- Shaft of a 4,000 rpm servo motor. Datum: mounting face, z = 0, rearward positive.
- Output: 14 k6 from z = -30 to 0, key 5 x 5 x 21 at z = -15, M5 centre thread.
- Front bearing: bore 20, z = 6.5 to 18.5, circlip 20 x 1.2 in front.
- Punched core: bore 25 to 25.065, z = 45 to 165. End plates: bore 24, 6 long, against both core ends.
- Brake hub: bore 20, z = 193 to 209, slid on; key 6 x 6 x 14, circlip 20 x 1.2 behind.
- Rear bearing: bore 15, z = 223 to 234.
- Encoder: taper 1:10, 9.25 at its mouth, z = 243, drawn in by an M4 screw.
- Loads: 18 N m, 400 N across at z = -15, 100 N along.
- 3,000 a year.

The core, end plates, brake hub and bearings slide on from one end or the other, so the shaft is thickest at the core and steps down both ways. It is turned from C45 bar.

The weak place is the output keyway. Counting only the 11 mm round beneath it, 18 N m gives 69 MPa of shear and 400 N gives 32 MPa of bending. C45 carries that without hardening.

A punched bore at its upper limit would be loose on a plain 25.02 mm seat. That seat is therefore knurled, and its crests bite into every sheet. The end plates' seats are 24.05 mm and knurled too.

Bearing seats are ground 0.01 mm over size. The brake hub's seat is 0.03 mm under, so the hub slides on by hand up to its shoulder, where the circlip holds it. The taper runs in through the 14 mm tail, and the M4 thread lies deeper, under the rear bearing, which keeps the encoder close to that bearing.

The part in CadQuery (millimetres):

```python
"""Shaft. The knurls on the seats of the core (straight, 0.1 deep) and of the end plates are not drawn."""

import math
import cadquery as cq

FLANGE_T = 6
HOUSING_L = 225
LEAD_IN = 0.5
TAP_DRILL = {2.5: 2.05, 3: 2.5, 4: 3.3, 5: 4.2}
SPIGOT_L = 6
FRONT_BEARING, REAR_BEARING = (20, 27, 42, 12), (15, 21.4, 35, 11)
FRONT_BEARING_AT = 6.5
SHAFT_CLIP_GROOVE = 19
SHAFT_CLIP_SLOT = 1.3
REAR_NOSE_H = 2
STACK_AT, SHEETS, SHEET_T = 45, 240, 0.5
PLATE_L = 10
PRESS = 0.05
SEAT_PRESS = 0.01
CORE_PRESS = 0.02
SHAFT_D, SHAFT_OUT, SHAFT_THREAD, SHAFT_DRILL, CENTRE_D = 14, 30, 12.5, 17, 8
NECK_D, PLATE_SEAT_D, CORE_SEAT_D, TAIL_D, SHAFT_END = 23, 24, 25, 14, 243
KEY, KEY_SEAT, KEY_AT = (5, 5, 21), 3, -15
BRAKE_KEY, BRAKE_KEY_SEAT = (6, 6, 14), 3.5
TAPER_D, TAPER_L, TAPER, TAPER_PILOT_D, TAPER_PILOT_L, TAIL_THREAD, TAIL_DRILL = 9.25, 9, 0.1, 8, 10, 19, 22  # encoder seat 1:10
BRAKE_L = 32
BRAKE_HUB_L = 16
BRAKE_SEAT_D = 20
BRAKE_PLAY = 0.03  # of the brake's hub on the shaft
SHIELD_AT = FLANGE_T + HOUSING_L
STACK_L = SHEETS * SHEET_T
STACK_END = STACK_AT + STACK_L
BORE_CLIP_AT = FRONT_BEARING_AT + FRONT_BEARING[3]
BRAKE_FACE = SHIELD_AT - SPIGOT_L
BRAKE_AT = BRAKE_FACE - BRAKE_L
BRAKE_CLIP_AT = BRAKE_AT + BRAKE_HUB_L
REAR_BEARING_AT = BRAKE_FACE - REAR_NOSE_H
WAVE_AT = REAR_BEARING_AT + REAR_BEARING[3]


def lean(depth, angle):
    return depth * math.tan(math.radians(angle))


def turned(points):
    """The solid whose half section through (radius, z) is revolved about z."""
    return cq.Workplane("XZ").polyline(points).close().revolve(360, (0, 0), (0, 1))


def tapped(d, thread, drill):
    """A blind tapped hole from z = 0 downward, with the drill's point."""
    core = TAP_DRILL[d] / 2
    return turned([(0, 0), (0, -drill - lean(core, 20)), (core, -drill), (core, -thread), (d / 2, -thread), (d / 2, 0)])


def make_tube(outer, inner, length):
    return cq.Workplane("XY").circle(outer / 2).circle(inner / 2).extrude(length)


SHAFT_STEPS = [  # diameter, and where it ends
    (SHAFT_D, 0), (FRONT_BEARING[0] + SEAT_PRESS, BORE_CLIP_AT), (NECK_D, STACK_AT - PLATE_L), (PLATE_SEAT_D + PRESS, STACK_AT), (CORE_SEAT_D + CORE_PRESS, STACK_END),
    (PLATE_SEAT_D + PRESS, STACK_END + PLATE_L), (NECK_D, BRAKE_AT), (BRAKE_SEAT_D - BRAKE_PLAY, REAR_BEARING_AT), (REAR_BEARING[0] + SEAT_PRESS, WAVE_AT + LEAD_IN), (TAIL_D, SHAFT_END)]
SHAFT_GROOVES = [FRONT_BEARING_AT - SHAFT_CLIP_SLOT, BRAKE_CLIP_AT]
KEYWAYS = [(KEY, KEY_AT, SHAFT_D / 2 - KEY_SEAT), (BRAKE_KEY, BRAKE_AT + BRAKE_HUB_L / 2, BRAKE_SEAT_D / 2 - BRAKE_KEY_SEAT)]  # key, its middle, its floor


def shaft_profile():
    """(radius, z) from the output end to the tail; each step has a lead-in toward its own end of the shaft."""
    points, start = [], -SHAFT_OUT
    for d, end in SHAFT_STEPS:
        r, edge = d / 2, 0.15 if end == STACK_END else 0.3
        points += [(r - edge, start), (r, start + 2 * edge)] if start < STACK_AT else [(r, start)]
        points += [(r, end - 2 * edge), (r - edge, end)] if end > STACK_AT else [(r, end)]
        start = end
    return points


shaft = turned([(0, -SHAFT_OUT), *shaft_profile(), (0, SHAFT_END)])
for z in SHAFT_GROOVES:
    shaft = shaft.cut(make_tube(NECK_D, SHAFT_CLIP_GROOVE, SHAFT_CLIP_SLOT).translate((0, 0, z)))
for (width, height, length), middle, floor in KEYWAYS:
    keyway = cq.Workplane(cq.Plane((0, floor, middle), (0, 0, 1), (0, 1, 0))).slot2D(length, width).extrude(height)
    shaft = shaft.cut(keyway)

# output end: thread and centre
shaft = shaft.cut(tapped(5, SHAFT_THREAD, SHAFT_DRILL).rotate((0, 0, 0), (1, 0, 0), 180).translate((0, 0, -SHAFT_OUT)))
shaft = shaft.faces("<Z").workplane(origin=(0, 0, 0)).cskHole(4, CENTRE_D, 60, 4)

# tail: thread, then the encoder's taper with its pilot bore
taper_end = TAPER_L + 0.5
encoder_seat = turned([
    (0, 0), (0, -TAPER_PILOT_L - lean(TAPER_PILOT_D / 2, 20)), (TAPER_PILOT_D / 2, -TAPER_PILOT_L), (TAPER_PILOT_D / 2, -taper_end),
    ((TAPER_D - TAPER * taper_end) / 2, -taper_end), (TAPER_D / 2, 0)])
shaft = shaft.cut(tapped(4, TAIL_THREAD, TAIL_DRILL).translate((0, 0, SHAFT_END)))
shaft = shaft.cut(encoder_seat.translate((0, 0, SHAFT_END)))
shaft = shaft.faces(">Z").workplane(origin=(0, 0, 0)).cskHole(4, TAPER_D + 2 * LEAD_IN, 60, 4)

result = shaft
```
